A robot arm's controller board lies behind its base, and students push plugs into it daily. This piece holds the board. Datum: the base's axis at desk level, x to the rear.

- Two standoffs, 5 mm round from z = 7 to 37, stand at (37.5, ±27.2).
- The base ring's top is at z = 2 and the top plate's underside at z = 42. At (43, 0) the ring has a countersunk 3.4 mm hole and the plate a 4 mm hole. The plate is fitted after this piece, from above.
- The board is 64 mm square, centred at x = 79, underside at z = 16, with 3.1 mm holes 58 × 49 mm apart.
- A radio module reaches forward to x = 45.5 between z = 21 and 35, and is plugged in from above.
- The servo's rear face is at x = 38.2. A wire must reach its button at y = 0, z = 13.2.
- Load: 20 N down on the battery plug's end, at x = 115.
- 400 a year; the buyer fits it with a screwdriver.

The plug's push is the hard part: 20 N at x = 115 makes 20 × 72 = 1,440 N mm about x = 43. Two clips on thin standoffs would twist, so a mast stands between ring and top plate, screwed below and pegged above. Over its 39.7 mm height it answers with 36 N at each end.

The mast is 7 × 10 mm. A hollow for the radio module leaves 5.2 mm, where 36 N × 21 mm gives about 17 MPa. PA12 springs back from that. Two ribs, 9 mm deep at the root, carry the board out to x = 88, and two bosses take its front screws.

The jaws have 5.2 mm bores behind 4.2 mm mouths, so they snap onto the standoffs from the rear. A 2.5 mm hole through the mast leads a wire to the button between the ribs.

Jaws, cross hole and hollow point different ways. Powder printing makes them together, without a tool.

The part in FreeCAD (millimetres):

```python
"""Board carrier. Two jaws snap on the rear standoffs. The mast between them is screwed to the base ring and pegged into the top plate,
and takes the pull and the leverage of the plugs; the board is screwed to two bosses and lies on two ribs. z from the desk."""

import math
import FreeCAD as App
import Part
from FreeCAD import Vector

EDGE_BREAK = 0.3
CASE_H = 38.3
FACE = CASE_H / 2
SEAMS = (-9.7, 10)
RING_T = 2
POSTS = 5
POST_R = 46.3
STANDOFF_L = 40
STANDOFF_D = 5
STANDOFF_END = 4
STANDOFF_RAMP = 1
PLATE_Z = RING_T + STANDOFF_L
BOARD_X = 79
BOARD_Z = 16
BOARD_HOLES = (58, 49)
RADIO_X, RADIO_NOSE = -27, 6.5  # XBee through-hole module: its pin 1 on the board, and its nose ahead of that pin
RADIO_Z, RADIO_WAY, RADIO_WAY_R, RADIO_PLAY = 28, 14, 2, 0.8  # room to lower the module into its sockets
CARRIER_H, GRAB_D, BOSS_D, ARM_W = 8, 8.6, 7, 5
GRAB_MOUTH, GRAB_LEDGE, GRAB_LIP, GRAB_FLARE, GRAB_PLAY = 4.2, 1.5, 2, 3.6, 0.1
CARRIER_Z = RING_T + STANDOFF_END + STANDOFF_RAMP
TAPPING_PITCH = 1.1
TAPPING_L = 9.5
TAPPING_PILOT = 2.3
BOSS_H, TIE_W = 6, 8
MAST_X, MAST_T, MAST_W, MAST_R, MAST_PLAY = 43, 7, 10, 2.5, 0.3
PEG_HOLE, PEG_H, BUTTON_WAY = 4, 3.5, 2.5
RIB_END, RIB_T, RIB_GAP, RIB_ROOT, RIB_TIP = 88, 3.5, 3, 9, 3


def polar(radius, angle):
    return radius * math.cos(math.radians(angle)), radius * math.sin(math.radians(angle))


def slot(start, end, width):
    ahead = (end - start).normalize() * (width / 2)
    side = Vector(-ahead.y, ahead.x, 0)
    return Part.Face(Part.Wire([
        Part.LineSegment(start + side, end + side).toShape(),
        Part.Arc(end + side, end + ahead, end - side).toShape(),
        Part.LineSegment(end - side, start - side).toShape(),
        Part.Arc(start - side, start - ahead, start + side).toShape(),
    ]))


def flipped(points):
    return [Vector(p.x, -p.y, p.z) for p in reversed(points)]


POST_ANGLES = [180 + 360 * k / POSTS for k in range(POSTS)]
POST_SPOTS = [polar(POST_R, a) for a in POST_ANGLES]
REAR_POSTS = [spot for spot in POST_SPOTS if spot[0] > 0]
BOARD_BOSSES = [(BOARD_X - BOARD_HOLES[0] / 2, math.copysign(BOARD_HOLES[1] / 2, y)) for _, y in REAR_POSTS]

boss_x, mast_top, bore = BOARD_BOSSES[0][0], PLATE_Z - MAST_PLAY, STANDOFF_D / 2 + GRAB_PLAY
solids, cuts = [], []

for (jaw_x, jaw_y), (x, y) in zip(REAR_POSTS, BOARD_BOSSES):
    solids.append(Part.makeCylinder(GRAB_D / 2, CARRIER_H, Vector(jaw_x, jaw_y, CARRIER_Z)))
    arm_z = BOARD_Z - BOSS_H
    arm = slot(Vector(jaw_x + GRAB_D / 2, jaw_y, arm_z), Vector(x, y, arm_z), ARM_W)
    solids.append(arm.extrude(Vector(0, 0, CARRIER_Z + CARRIER_H - arm_z)))

# the tie from boss to boss
solids.append(Part.makeBox(TIE_W, BOARD_HOLES[1], BOSS_H, Vector(boss_x - TIE_W, -BOARD_HOLES[1] / 2, BOARD_Z - BOSS_H)))
for x, y in BOARD_BOSSES:
    solids.append(Part.makeCylinder(BOSS_D / 2, BOSS_H, Vector(x, y, BOARD_Z - BOSS_H)))
    cuts.append(Part.makeCylinder(TAPPING_PILOT / 2, BOARD_Z, Vector(x, y, 0)))

# the mast with its peg
mast = Part.makeBox(MAST_T, MAST_W, mast_top - RING_T, Vector(MAST_X - MAST_T / 2, -MAST_W / 2, RING_T))
mast = mast.makeFillet(MAST_R, [e for e in mast.Edges if e.BoundBox.ZLength > MAST_W])
peg = Part.makeCylinder((PEG_HOLE - MAST_PLAY) / 2, PEG_H, Vector(MAST_X, 0, mast_top))
peg = peg.makeChamfer(2 * EDGE_BREAK, [e for e in peg.Edges if e.BoundBox.ZMin > mast_top + PEG_H / 2])
solids.append(peg)

# a radio module's nose overhangs the board, and lies in a hollow of the mast
hollow = Part.makeBox(MAST_T, 2 * MAST_W, RADIO_WAY,
                      Vector(BOARD_X + RADIO_X - RADIO_NOSE - RADIO_PLAY, -MAST_W, RADIO_Z - RADIO_WAY / 2))
hollow = hollow.makeFillet(RADIO_WAY_R, [e for e in hollow.Edges if e.BoundBox.YLength > MAST_W])
solids.append(mast.cut(hollow))

# the ribs
rib = [(MAST_X, BOARD_Z), (MAST_X, BOARD_Z - RIB_ROOT), (boss_x, BOARD_Z - RIB_ROOT), (RIB_END, BOARD_Z - RIB_TIP), (RIB_END, BOARD_Z)]
for y in (RIB_GAP / 2, -RIB_GAP / 2 - RIB_T):
    outline = Part.makePolygon([Vector(x, y, z) for x, z in rib + rib[:1]])
    solids.append(Part.Face(outline).extrude(Vector(0, RIB_T, 0)))

# the pilot hole of the mast's screw
cuts.append(Part.makeCylinder(TAPPING_PILOT / 2, TAPPING_L - RING_T + TAPPING_PITCH, Vector(MAST_X, 0, RING_T)))

# a wire reaches the base servo's button between the ribs
cuts.append(Part.makeCylinder(BUTTON_WAY / 2, boss_x, Vector(0, 0, PLATE_Z - FACE + SEAMS[0]), Vector(1, 0, 0)))

# the jaws' bores, each with two barbs behind a flared mouth
ledge_angle = 180 - math.degrees(math.acos(GRAB_LEDGE / bore))
barb_angle = 180 - math.degrees(math.asin(GRAB_MOUTH / 2 / bore))
bend = [Vector(*polar(bore, a), 0) for a in (ledge_angle, (ledge_angle + barb_angle) / 2, barb_angle)]
ledge = [Vector(0, bore, 0), Vector(-GRAB_LEDGE, bore, 0), bend[0]]
barb = [bend[-1], Vector(-GRAB_LIP, GRAB_MOUTH / 2, 0), Vector(-GRAB_D / 2, GRAB_FLARE, 0), Vector(-GRAB_D, GRAB_FLARE, 0)]
edges = Part.makePolygon(ledge).Edges
edges.append(Part.Arc(*bend).toShape())
edges += Part.makePolygon(barb + flipped(barb)).Edges
edges.append(Part.Arc(*flipped(bend)).toShape())
edges += Part.makePolygon(flipped(ledge)).Edges
edges.append(Part.Arc(Vector(0, -bore, 0), Vector(bore, 0, 0), Vector(0, bore, 0)).toShape())
grab = Part.Face(Part.Wire(edges)).extrude(Vector(0, 0, BOARD_Z))
cuts += [grab.translated(Vector(x, y, 0)) for x, y in REAR_POSTS]

carrier = solids[0].multiFuse(solids[1:]).removeSplitter()
for tool in cuts:
    carrier = carrier.cut(tool)

result = carrier.removeSplitter()
Part.show(result)
```
